The rotor of a direct-drive propeller motor hangs on this shaft. Datum: the top face of the rotor's hub, measuring down.
- The hub has a 15 mm bore, 15 mm long. It is die-cast in A380 aluminium, and only 19 to 20.4 mm across over its lower 9 mm. Motor torque goes from hub to propeller directly, not through the shaft.
- Two 6902 bearings (15 mm bore) sit below the hub, from 15 to 22 mm and from 39 to 46 mm, with a spacer between their inner rings.
- A washer of 6.4 mm bore and an M6 screw close the stack from below and must always clamp it.
- The propeller's yoke lies on the hub's top face. Its 20.1 mm centre hole, 4 mm deep, has to be centred on the motor's axis.
- Thrust pulls the rotor up with 265 N at up to 3,900 rpm.
- Wet, dusty air; no maintenance between bearing changes.
- 8,000 a year.

Thrust lifts the hub, so the shaft needs a head above it and a clamp below the bearings. It is a headed pin, turned from 303 stainless bar, which machines freely and needs no coating in wet air.

The head is 20 mm across and 3 high. It holds the hub down and also centres the yoke, staying 1 mm below the yoke's upper face. Under it a seat of 15.025 mm, 14 mm long, presses into the hub's 15 mm bore. An interference of 0.05 mm would be too tight: it would put about 205 MPa of hoop tension into the hub's thin lower end, and A380 yields at about 160 MPa. The seat's 0.025 mm halves that tension to about 103 MPa, and grips enough, as it has no motor torque to carry. Below that the shaft is ground to 15.005 mm, so that the inner rings, which turn with it, can't creep.

It ends 0.6 mm short of the lower ring's face. The M6 screw therefore always pulls its washer against the ring, never against the shaft. The thread is tapped 14 mm deep. At 265 N it sees about 13 MPa from thrust, so the screw's preload governs, not the lift.

The part in FreeCAD (millimetres):

```python
"""Motor shaft. z runs up its axis; the hub's top face, from which the brief measures down, is at z = 90."""

import FreeCAD as App
import Part
from FreeCAD import Vector

PITCH = {6: 1}
CAP_TOP = 90
SHAFT_D = 15
SHAFT_HEAD = (20, 3)
BEARING_Z = (44, 68)
END_THREAD = (6, 18, 14)  # thread, drilled and tapped depth
Z = Vector(0, 0, 1)

SHAFT_END, SHAFT_GRIP, HUB_SEAT = BEARING_Z[0] + 0.6, 0.005, (SHAFT_D + 0.025, 14)  # the seat in the hub: diameter and length; 0.05 mm of interference would overstrain the hub's thin end

r, (head, high), (seat, length) = (SHAFT_D + SHAFT_GRIP) / 2, SHAFT_HEAD, HUB_SEAT
profile = [(0, CAP_TOP + high), (head / 2 - 0.5, CAP_TOP + high), (head / 2, CAP_TOP + high - 0.5), (head / 2, CAP_TOP), (seat / 2, CAP_TOP), (seat / 2, CAP_TOP - length),
           (r, CAP_TOP - length - 0.5), (r, SHAFT_END + 0.5), (r - 0.5, SHAFT_END), (0, SHAFT_END)]
points = [Vector(x, 0, z) for x, z in profile]
shaft = Part.Face(Part.makePolygon(points + points[:1])).revolve(Vector(0, 0, 0), Z, 360)

d, depth, thread = END_THREAD
core = (d - PITCH[d]) / 2
bore = Part.makeCylinder(core, depth, Vector(0, 0, SHAFT_END))
bore = bore.fuse(Part.makeCone(core, 0, 0.6 * core, Vector(0, 0, SHAFT_END + depth)))
bore = bore.fuse(Part.makeCylinder(d / 2, thread, Vector(0, 0, SHAFT_END)))
shaft = shaft.cut(bore).removeSplitter()

result = shaft
Part.show(result)
```
